This is the magnetic core of a 1000/5 A measuring transformer, class 0.5, 50 Hz. A busbar passes through it as one turn. The secondary has 200 turns of 1.3 mm wire in a single layer over 1 mm of paper, and the core must supply it with 3 V.

Measured from the centre of the opening, the insulating tunnel round the bar reaches ±63.5 by ±28.5 mm. The covered coil needs about 3 mm of air at the middle of the tunnel's ends, for locating ribs. The case's inner walls stand at ±82 mm lengthwise. Across, the terminals and foot pockets leave ±60 mm. Paper and wire add 2.4 mm to every face of the core. Its bare height may be up to 22 mm: the case's ribs above and below the coil stand 34 mm apart, and the foam pads on them, once squeezed, take 3.6 mm on each side. The transformer is slid on before the bar is bolted up, so the core needn't open. We build 20,000 a year.

Accuracy depends on a small magnetising current, so the core has no gap: a total of 0.05 mm would already take 10 A rms of the 1000. Grain-oriented strip, 0.3 mm thick, is wound on a mandrel, its tail is spot welded and the ring is annealed.

The section is 9 x 22 mm, or about 188 mm² of steel at 95 % fill. That gives 3 / (4.44 x 50 x 200 x 188e-6) = 0.36 T, far from saturation.

The opening is 138 x 88 mm. Less 2.4 mm of covering, it leaves 3.1 mm at the middle of the tunnel's ends. The limbs bow outward, so that winding tension presses the layers together. The inner corners have a 6 mm radius: there the turns close up to 1.5 mm, just over the wire's 1.3, and at 4 mm they would overlap.

The model, in CadQuery:

```python
"""Core."""

import math

import cadquery as cq

EYE_X, EYE_Y, EYE_R, LONG_BOW_R, SHORT_BOW_R = 88, 138, 6, 540, 240
CORE_BUILD = 9
CORE_H = 22


def eye(out):
    """The core's opening, grown all round by out."""
    long_x = LONG_BOW_R - EYE_X / 2
    short_y = SHORT_BOW_R - EYE_Y / 2

    # Centre of the corner arc, tangent inside both bows
    long_r, short_r = LONG_BOW_R - EYE_R, SHORT_BOW_R - EYE_R
    d = math.hypot(long_x, short_y)
    long_angle = math.acos(
        (d**2 + long_r**2 - short_r**2) / (2 * d * long_r)
    ) - math.atan2(short_y, long_x)
    corner_x = long_r * math.cos(long_angle) - long_x
    corner_y = long_r * math.sin(long_angle)
    short_angle = math.atan2(corner_y + short_y, corner_x)

    # Ends of the corner arc on the long and the short bow
    r = EYE_R + out
    x1 = corner_x + r * math.cos(long_angle)
    y1 = corner_y + r * math.sin(long_angle)
    x2 = corner_x + r * math.cos(short_angle)
    y2 = corner_y + r * math.sin(short_angle)

    return (
        cq.Workplane("XY")
        .moveTo(x1, -y1)
        .threePointArc((EYE_X / 2 + out, 0), (x1, y1))
        .tangentArcPoint((x2, y2), relative=False)
        .threePointArc((0, EYE_Y / 2 + out), (-x2, y2))
        .tangentArcPoint((-x1, y1), relative=False)
        .threePointArc((-EYE_X / 2 - out, 0), (-x1, -y1))
        .tangentArcPoint((-x2, -y2), relative=False)
        .threePointArc((0, -EYE_Y / 2 - out), (x2, -y2))
        .tangentArcPoint((x1, -y1), relative=False)
        .close()
    )


cover = 0

body = eye(CORE_BUILD + cover).extrude(CORE_H / 2 + cover, both=True)
opening = eye(-cover).extrude(CORE_H / 2 + cover, both=True)

result = body.cut(opening)
```
